- Feeds the line contacts of six C13 outlets and one C19 in a power strip: 16 A in all, 10 A to any C13, 16 A to the C19. Keep to 5 A/mm².
- Datum: midway between the two middle C13 outlets; mm. The bar's main plane is 4 behind the plane on which the contacts stand.
- C13 contacts, 6 wide: (14.5, −27.5), (14.5, 7), (14.5, 41.5), (−14.5, −41.5), (−14.5, −7), (−14.5, 27.5). C19 contact, 8 wide: (−6.5, 74.5). All are soldered on.
- An earth bar lies 4 in front, in the plane of the pads: within x = ±8 up to y = 68, with arms 3 wide at y = 0 and ±34.5 out to x = ±13.5. A neutral bar lies 4 behind. The neutral's arms pass forward at the mirrored positions (x reversed), beyond x = ±11 or, at the C19, y = 71.
- Insulating posts pass: 6 diameter at (0, ±17.25), (±11.3, 64.3); 2.6 at (0, −34.5), (0, 0), (0, 34.5), (0, 62). Insulation also backs the pads: ribs 2 wide at x = ±17, and a 2.6 post at (−5, 77).
- Supply: a latching 6.3 × 0.8 push-on from below, at x = −7.
- 60,000 a year.

The push-on fixes the thickness at 0.8 mm, so the whole bar, tab included, is one stamping. Brass C260 carries the current, takes the bends and solders well once tinned. At 60,000 a year it runs in a progressive die.

A 16 mm spine runs up the middle. At a 6.4 mm post hole it carries 16 / (9.6 × 0.8) = 2.1 A/mm². Arms 5 mm wide feed the C13 contacts at 2.5 A/mm², and a 6 mm leg feeds the C19 at 3.3. The tightest place is the tab beside its 1.7 mm detent hole, at 4.3 A/mm².

Each arm ends in a step that rises 4 mm to a flat pad, so all seven contacts stand on one plane while the spine keeps 3.2 mm of air to the bars in front and behind. In the earth bar's plane the pads keep 3 mm from its arms. The bends have an inside radius of 0.8 mm, one thickness. The spine stops at x = ±8, clear of the neutral's rising arms and 0.3 mm short of the upper posts.

CAD program (CadQuery, mm):

```python
"""Line bar. x and y are from the brief's datum; z = 0 is the front of the strip's cover, 21.2 in front of the plane on which the contacts stand."""

import math

import cadquery as cq

SHEET = 1.2
ROW, COLUMN, C19_Y = 34.5, 12.5, 70.5
ROWS = (-ROW, 0, ROW)
C13_PINS = 14
C13_OFFSET = 4
C19_PINS = 13
C19_OFFSET = 8
POST_H = 20  # from the back of the cover's sheet to the plane on which the contacts stand
BANK_BACK = -(SHEET + POST_H)
BLOCK_SCREWS = [(0, side * ROW / 2) for side in (-1, 1)]
BAR = BAR_R = 0.8
LEVEL = 4
LINE_Z = BANK_BACK - LEVEL  # its front face
SPINE_W, BAR_HOLE, PIN_HOLE, BAR_CORNER = 16, 6.4, 3.2, 0.4
C13_PAD_W, C19_PAD_W, PAD_L = 5, 6, 6
STEP_BACK = 3.9  # from a blade to where its step begins
TAB_X, TAB_W, TAB_L, DETENT_D, DETENT_IN = 7, 6.3, 9, 1.7, 4.5  # IEC 61210 tab, 6.3 x 0.8, with its detent hole
TAB_CORNER = 1.2
TAB_ROOT = -ROW - C13_PINS / 2 - C13_PAD_W / 2
EARTH_PINS = [(0, y) for y in ROWS] + [(0, C19_Y - 8.5)]  # they reach through the bar

POLE_X = COLUMN + C13_OFFSET / 2
LINE_BLADES = [(side * POLE_X, y + side * C13_PINS / 2) for side in (-1, 1) for y in ROWS] + [(-C19_PINS / 2, C19_Y + C19_OFFSET / 2)]


def branch(blade, reach, width):
    """Corners of a branch from the spine to x = +-reach, in anticlockwise order."""
    side = 1 if blade[0] > 0 else -1
    first, last = blade[1] - side * width / 2, blade[1] + side * width / 2
    return [(side * SPINE_W / 2, first, BAR_CORNER), (side * reach, first, 0), (side * reach, last, 0), (side * SPINE_W / 2, last, BAR_CORNER)]


def line_plan():
    """Corners (x, y, radius) of the line bar, and the two ends of each step's root."""
    spine, r = SPINE_W / 2, BAR_CORNER
    inner, outer, tip = TAB_W / 2 - TAB_X, -TAB_W / 2 - TAB_X, TAB_ROOT - TAB_L
    shoulder, neck, root = C19_Y - C19_OFFSET / 2, C19_PAD_W - spine, LINE_BLADES[-1][1] - STEP_BACK
    right, left = ([branch(at, POLE_X - STEP_BACK, C13_PAD_W) for at in column] for column in (LINE_BLADES[3:6], LINE_BLADES[2::-1]))
    top = [(neck, shoulder, r), (neck, root, 0), (-spine, root, 0)]
    corners = [(spine, TAB_ROOT, r), *sum(right, []), (spine, shoulder, r), *top, *sum(left, [])[:-1],
               (outer, TAB_ROOT, r), (outer, tip, TAB_CORNER), (inner, tip, TAB_CORNER), (inner, TAB_ROOT, r)]
    return corners, [(arm[1][:2], arm[2][:2]) for arm in (*right, top, *left)]


def step(a, b, rise):
    """A step of even thickness, out from its root a-b: two bends and the pad."""
    way = (b - a).cross(cq.Vector(0, 0, 1))
    plane = cq.Plane(origin=(a + b) / 2, xDir=way, normal=way.cross(cq.Vector(0, 0, 1)))
    t, r = BAR / 2, BAR_R + BAR / 2
    small, large = r - t, r + t
    s, l = small * math.sqrt(0.5), large * math.sqrt(0.5)
    knee_x, knee_y = 2 * r, rise - r
    return (
        cq.Workplane(plane)
        .moveTo(0, -t)
        .threePointArc((l, r - l), (large, r))
        .lineTo(large, knee_y)
        .threePointArc((knee_x - s, knee_y + s), (knee_x, rise - t))
        .lineTo(knee_x + PAD_L, rise - t)
        .lineTo(knee_x + PAD_L, rise + t)
        .lineTo(knee_x, rise + t)
        .threePointArc((knee_x - l, knee_y + l), (small, knee_y))
        .lineTo(small, r)
        .threePointArc((s, r - s), (0, t))
        .close()
        .extrude((b - a).Length / 2, both=True)
    )


plan, roots = line_plan()
DETENT_Y = TAB_ROOT - TAB_L + DETENT_IN

bar = (
    cq.Workplane("XY", origin=(0, 0, LINE_Z))
    .polyline([(x, y) for x, y, _ in plan])
    .close()
    .pushPoints(BLOCK_SCREWS)
    .circle(BAR_HOLE / 2)
    .pushPoints(EARTH_PINS)
    .circle(PIN_HOLE / 2)
    .pushPoints([(-TAB_X, DETENT_Y)])
    .circle(DETENT_D / 2)
    .extrude(-BAR)
)

for radius in (BAR_CORNER, TAB_CORNER):
    places = [(x, y) for x, y, r in plan if r == radius]
    bar = (
        bar.edges("|Z")
        .filter(lambda e: any(math.dist((e.Center().x, e.Center().y), at) < 1e-3 for at in places))
        .fillet(radius)
    )

for a, b in roots:
    bar = bar.union(step(cq.Vector(*a, LINE_Z - BAR / 2), cq.Vector(*b, LINE_Z - BAR / 2), BANK_BACK - LINE_Z))

result = bar
```
